Two 50 mm square steel posts with 6 mm corner radii, their centres 61 mm either side of a midline, guide an anchor drive that twists them with up to 1,200 N m. We need a piece part-way up that joins them so they twist together. It goes on the posts' inner face. Sliding shoes pass along both posts and their edges come to 51 mm from the midline. Behind that face a moving cylinder's mounting plate passes 2 mm away; in front, a moving crosshead passes at 19 mm. It works in mud and rain, one per pair of posts, 80 a year.

The tie has to pass between things that move on every side, so it is one flat plate with nothing standing out of it.

The posts' inner edges are 36 mm from the midline and the shoes' edges 51 mm. A width of 90 mm puts the tie's own edges at 45 mm: it laps 9 mm over each post, just past the corner radius, and 6 mm remains to the shoe for the weld and for running clearance.

It lies wholly in front of the posts' face, so the cylinder's plate behind keeps its 2 mm. At 12 mm thick it leaves 7 mm to the crosshead, and it is stiff across the 72 mm gap that it bridges. It is 84 mm high, with 4 mm corner radii.

S355 plate matches the posts for welding. Laser cutting gives the outline in one step, and zinc plating covers it.

The model, in build123d:

```python
"""Post tie."""

from build123d import *

Y = Vector(0, 1, 0)
STAY_T = 12


def outline(points, plane=Plane.XY):
    """A closed outline; a third number rounds that corner."""
    with BuildSketch(plane) as sketch:
        Polygon(*[p[:2] for p in points], align=None)
        for p in points:
            if len(p) > 2 and p[2]:
                fillet(sketch.vertices().sort_by_distance((p[0], p[1], 0))[0], p[2])
    return sketch.sketch


def oblong(x0, x1, y0, y1, r=0):
    return [(x0, y0, r), (x1, y0, r), (x1, y1, r), (x0, y1, r)]


def centred(w, h, r=0, x=0, y=0):
    return oblong(x - w / 2, x + w / 2, y - h / 2, y + h / 2, r)


def slab(points, y0, y1, mode=Mode.ADD):
    """An outline in (x, z), extruded along y."""
    extrude(outline(points, Plane.XZ.offset(-y0)), y1 - y0, dir=Y, mode=mode)


with BuildPart() as p:
    slab(centred(90, 84, 4), -STAY_T, 0)

result = p.part
```
